A ratchet pawl swings 20° about a screw on the front of a housing, and something must return it to the teeth each time. The tooth itself pulls the pawl in once they touch, so only a light push is needed.

Take the pivot as origin and the housing's face as height 0. A boss round the pivot is 11.2 mm across at its foot. A shroud round that is 3 mm high, has a 14.6 mm bore and is open between −35° and 15°. The pawl's underside is at 4.9 mm and its top at 7.9 mm. The housing has a 1 mm hole at radius 9.5 mm, −20°. The edge of the pawl's tail can be pushed at radius 10 mm, 165.5°; the push must turn the pawl clockwise.

Oil mist, indoors. 20,000 a year.

The free space is a ring round the boss, which suits a torsion spring of round spring-steel wire, coiled on a wire bender.

- The wire is 0.8 mm on a 13 mm mean diameter. Free, that leaves 0.5 mm to the boss and 0.4 mm to the shroud.
- It has 3.16 turns at 0.9 mm pitch, so the coil is 3.6 mm high in the 4.9 mm under the pawl.
- The rate is 206,000 × 0.8⁴/(10.8 × 13 × 3.16) = 190 N mm a turn. A 20° swing adds only 10.6 N mm and about 200 MPa.
- Coiled with its upper tang at 165.5°, the spring would only touch the tail when the pawl is in the teeth, and have no push left there. So it is coiled with that tang 30° further clockwise, at 135.5°, and the tang is wound back behind the tail as the pawl is fitted. It then pushes with 15.8 N mm in the teeth and 26.4 N mm with the pawl lifted, at about 500 MPa. Lifted, the coil closes to a 12.45 mm mean diameter and still clears the boss by 0.2 mm.
- One leg leaves through the shroud's gap and turns down into the housing's hole. The other passes over the shroud, turns up and bears on the edge of the pawl's tail, so the pawl needs no hole for it.
- Both tangs are 3.5 mm long, bent at 1.2 mm radius.

The model, in build123d:

```python
"""Pawl spring, drawn free, as it is coiled. z = 0 is the middle of the lower leg, 0.8 mm above the housing's face."""

from math import acos, cos, degrees, radians, sin
from build123d import *

PAWL_WIRE, PAWL_COIL_R, PAWL_PITCH, PAWL_ANCHOR, PAWL_TANG = 0.8, 6.5, 0.9, (9.5, -20), (10, 165.5)  # tangs by radius and angle, as fitted with the pawl in the teeth
PAWL_SET = 30  # degrees that the upper tang is wound from its free place to the pawl's tail


def polar(r, angle):
    return Vector(r * cos(radians(angle)), r * sin(radians(angle)))


def wire(path, d):
    with BuildPart(mode=Mode.PRIVATE) as solid:
        with BuildSketch(Plane(path @ 0, z_dir=path % 0)):
            Circle(d / 2)
        sweep(path=path)
    return solid.part


def torsion_path(coil_r, pitch, turns, first, last):
    """A right-hand coil on z = 0 with a straight leg to each of two points, given by radius and angle."""
    start = first[1] + degrees(acos(coil_r / first[0]))
    wrap = (last[1] - degrees(acos(coil_r / last[0])) - start) % 360 + 360 * turns
    coil = Rot(0, 0, start) * Edge.make_helix(pitch, pitch * wrap / 360, coil_r)
    return polar(*first), coil, polar(*last) + Vector(0, 0, (coil @ 1).Z), wrap


first, coil, last, _ = torsion_path(PAWL_COIL_R, PAWL_PITCH, 3, PAWL_ANCHOR, (PAWL_TANG[0], PAWL_TANG[1] - PAWL_SET))
with BuildLine() as path:
    FilletPolyline(first - Vector(0, 0, 3.5), first, coil @ 0, radius=1.5 * PAWL_WIRE)
    add(coil)
    FilletPolyline(coil @ 1, last, last + Vector(0, 0, 3.5), radius=1.5 * PAWL_WIRE)

result = wire(path.wire(), PAWL_WIRE)
```
